As a breaker opens, this lever takes the pull of one opening spring and drives a hydraulic damper that stops the poles.

- Datum: axis of the pole shaft, poles open; y rearward, z up, in mm. Across, from the damper's centre line.
- Pole shaft: 20 mm in diameter. The lever turns with it, 41 degrees between shut and open.
- Damper: upright, at y -58. Its 12 mm button is pushed up 11 at the end of opening, to z 13. It tolerates little side load.
- Damper body, 14 across, starts at z 19. Its bridge fills y -71 to -45 from z 21 up.
- Opening spring: on an 8 mm pin at y -32.9, z 12, hooked 21 to the right. It pulls up with at most 550/2 = 275 N.
- Damper load: an estimated 20 J / 11 mm = 1.8 kN on average.
- 5,000 operations, indoors; 1,000 a year.

The lever has to weld to the pole shaft and take 1.8 kN at 58 mm from its axis, so it is laser-cut from 12 mm S355, which welds well. It is zinc-plated after welding.

Its end is a crown of 8 mm radius, centred 5 mm above the shaft's axis when open. Over the damper's 11 mm stroke that centre goes from 6 mm below the axis to 5 mm above, so it wanders only about 0.3 mm sideways. But as the lever turns, the crown also slides about 1.4 mm across the button, and its friction loads the rod across: at a coefficient of 0.15, 0.15 x 1.8 kN = 0.27 kN. The crown must be greased, and this load compared with the damper's limit before the lever is made.

The body is about 30 mm deep near the hub and round the spring pin's hole. Ahead of that its top edge drops steeply, to clear the damper and its bridge. This leaves a neck 10 mm deep, the weakest section: 1.8 kN x 10 mm / 200 mm³ = 90 MPa. The damper's peak will be above its average, and the neck's inner corner is sharp, so it is the place to watch in the endurance test.

The pin's hole is 0.03 mm under size, for a press fit. A laser holds only 0.1 to 0.2 mm in plate this thick, so this hole and the shaft's bore, which has 0.1 mm of play, are cut small and then reamed or bored to size.

The model, in build123d:

```python
"""Damper lever. Takes the second opening spring. Over the last quarter of the opening its crown drives the damper in, which takes the 20 J of the springs.
Drawn flat, with the poles open: from the pole shaft's axis x is rearward and y is up (the brief's y and z). z runs to the right from the lever's left face, which is 6 mm left of the damper's centre line."""

import math
from build123d import *

SHAFT = 20
PIN = 8
RUN = 0.1
PRESS = 0.03
POLE_SHAFT = (102, 245)
LEVER = 35
SPRING_LEVER = 160
DAMPER_AT = (44, 271)
DAMPER_NOSE = 250
DAMPER_CROWN = 8
DRIVE_WIDE = 12


def polar(radius, angle, centre=(0, 0)):
    return (centre[0] + radius * math.cos(math.radians(angle)), centre[1] + radius * math.sin(math.radians(angle)))


SPRING_PIN = polar(LEVER, SPRING_LEVER, POLE_SHAFT)


def discs(diameter, centres=((0, 0),)):
    with BuildSketch() as sketch:
        with Locations(*centres):
            Circle(diameter / 2)
    return sketch.sketch


def outline(*corners):
    """A polygon; a corner with a third number is rounded to that radius."""
    with BuildSketch() as sketch:
        Polygon(*[corner[:2] for corner in corners], align=None)
        for a, b, radius in (corner for corner in corners if len(corner) > 2):
            fillet(sketch.vertices().sort_by_distance((a, b, 0))[0], radius)
    return sketch.sketch


def pad(sketch, axis, start, end, draft=0, mode=Mode.ADD, rounded=0):
    """Extrudes a sketch along an axis; with draft it narrows toward the end, whose edges may be rounded."""
    plane = {"x": Plane.YZ.offset(start), "y": Plane.XZ.offset(-start), "z": Plane.XY.offset(start)}[axis]
    solid = extrude(sketch, abs(end - start), dir=(0, 0, 1), taper=draft, mode=Mode.PRIVATE)
    if rounded:
        solid = solid.fillet(rounded, solid.edges().group_by(Axis.Z)[-1])
    if (end < start) != (axis == "y"):
        solid = mirror(solid, Plane.XY, mode=Mode.PRIVATE)
    add(plane * solid, mode=mode)


def pocket(sketch, axis, start, end, draft=0, rounded=0):
    pad(sketch, axis, start, end, draft, Mode.SUBTRACT, rounded)


def about(centre, *points):
    return [(point[0] - centre[0], point[1] - centre[1], *point[2:]) for point in points]


pin, nose = about(POLE_SHAFT, SPRING_PIN, (DAMPER_AT[0], DAMPER_NOSE))
with BuildPart() as part:
    pad(discs(32) + outline((0, -14), (0, 16), (pin[0] - 8, pin[1] + 11, 8), (nose[0] + 10, nose[1]), nose, polar(DAMPER_CROWN, -100, nose)) + discs(2 * DAMPER_CROWN, [nose]), "z", 0, DRIVE_WIDE)
    pocket(discs(SHAFT + RUN) + discs(PIN - PRESS, [pin]), "z", 0, DRIVE_WIDE)

result = part.part
```
